Please design the level plate that ties the lower frame of a harvester head together and holds the ends of four upright pins. Measure x backward from the face where the stem slides, and y from the centreline.

- Knife pins: 30 mm ends at x -5, y ±228, with 60 mm collars welded on top. Each pin's shoulder bears on the underside and has a 1 mm root radius. Load 35 kN sideways.
- Arm pins: 35 mm ends at x 175, y ±280, with 70 mm seats on top. Load 30 kN sideways.
- Rear wall: front face at x 250, y ±160. Side walls continue behind it, with outer faces at y ±160.
- A measuring arm passes through, sweeping x 20 to 80, y -43 to -23.
- An 8 mm oil hose passes near x 159, y 104.

Keep clear of the stem ahead of x 0 within 100 mm of the centreline. Yearly need: 120.

Four pins, a wall and a moving arm all meet in one plane, so this is one laser-cut plate, 15 mm S355. At a knife pin the plate alone sees 35,000 / (30 x 15) = 78 MPa, and the collar adds length.

The outline follows the pins. It leaves 7 mm beyond each knife collar at the front and 11 mm beyond each arm seat at the side, for the weld. At the rear it butts against the wall, and two ears run on to x 290 along the outside of the side walls, which adds weld length where the arm loads enter.

A slot of 76 x 30 mm clears the measuring arm by at least 3.7 mm, the least being at its rounded corners. The 105 x 220 mm window lets the hose through and saves about 2.7 kg. The knife-pin holes get a 1 mm chamfer underneath for the root radius. All four pin holes are bored and reamed in line after welding. Cut at their finished 30 and 35 mm, they would leave no metal to true up, so the laser cuts them at 28 and 33 mm. A reamer takes only a few tenths and follows the hole it finds, so a boring bar first brings them into line at 29.7 and 34.7 mm. The chamfer is cut after the reaming, which would take away one made in a 28 mm hole (28 + 2 x 1 = 30 mm), so the program leaves it out.

Every piece on a pin's line needs the same 2 mm of metal. The designer of the collars and seats is asked for bores of 28 and 33 mm before welding, and the designers of the plates and bosses that hold the pins' 35 and 40 mm ends for holes of 33 and 38 mm.

The part in build123d (millimetres):

```python
"""Lower deck."""

import math
from build123d import *

FAR, NEAR = 1, -1
SIDES = (FAR, NEAR)
GAP = 0.15  # fit-up of a welded joint
LOWER_PIVOT = (-5, 228)
ARM_PIVOT = (175, 280)
DECK_T = 15
REAR_X = 250
FRAME_HALF = 160
LOWER_DECK = [(0, 130, 60), (-42, 200, 30), (-42, 268, 36), (140, 326, 40), (222, 326, 40), (290, 215, 30), (290, FRAME_HALF + GAP), (REAR_X, FRAME_HALF + GAP)]
WHEEL_SLOT = [(16, -48, 6), (92, -48, 6), (92, -18, 6), (16, -18, 6)]
DECK_WINDOW = [(120, -110, 25), (225, -110, 25), (225, 110, 25), (120, 110, 25)]
ARM_PIN = 40
KNIFE_PIN = 35
PIN_STEP = 5
BORE_STOCK = 2  # left in each pin hole, for boring and reaming in line after welding


def polar(radius, angle, about=(0, 0)):
    return about[0] + radius * math.cos(math.radians(angle)), about[1] + radius * math.sin(math.radians(angle))


def bearing(a, b):
    return math.degrees(math.atan2(b[1] - a[1], b[0] - a[0]))


def sided(point, side):
    return point[0], side * point[1], *point[2:]


def pair(*points):
    return [sided(p, side) for p in points for side in SIDES]


def both(half):
    """A whole outline from its half on the +y side."""
    return [*half, *(sided(p, NEAR) for p in reversed(half) if p[1])]


def closed(bends):
    """A face from points and three-point arcs, joined by straight lines."""
    edges = []
    for this, following in zip(bends, [*bends[1:], bends[0]]):
        if len(this) == 3:
            edges.append(Edge.make_three_point_arc(*this))
        if math.dist(this[-1], following[0]) > 1e-6:
            edges.append(Edge.make_line(this[-1], following[0]))
    face = Face(Wire(edges))
    return face if face.normal_at().Z > 0 else Face(Wire([e.reversed() for e in reversed(edges)]))


def outline(corners):
    """A face through corners, each rounded by its radius."""
    bends = []
    for before, p, after in zip([corners[-1], *corners], corners, [*corners[1:], corners[0]]):
        if len(p) < 3:
            bends.append([p])
            continue
        way = bearing(before, p)
        turn = (bearing(p, after) - way + 180) % 360 - 180
        start = polar(-p[2] * math.tan(math.radians(abs(turn) / 2)), way, p)
        square = math.copysign(90, turn)
        centre = polar(p[2], way + square, start)
        bends.append([polar(p[2], way - square + turn * k / 2, centre) for k in range(3)])
    return closed(bends)


def holes(diameter, *places):
    """Cuts round holes in the sketch at hand."""
    with Locations(*[tuple(p[:2]) for p in places]):
        Circle(diameter / 2, mode=Mode.SUBTRACT)


with BuildPart() as deck:
    with BuildSketch():
        add(outline(both(LOWER_DECK)))
        add([outline(WHEEL_SLOT), outline(DECK_WINDOW)], mode=Mode.SUBTRACT)
        holes(KNIFE_PIN - PIN_STEP - BORE_STOCK, *pair(LOWER_PIVOT))  # after reaming, chamfered 1 mm underneath to clear the radius under a pin's shoulder
        holes(ARM_PIN - PIN_STEP - BORE_STOCK, *pair(ARM_PIVOT))
    extrude(amount=DECK_T)

result = deck.part
```
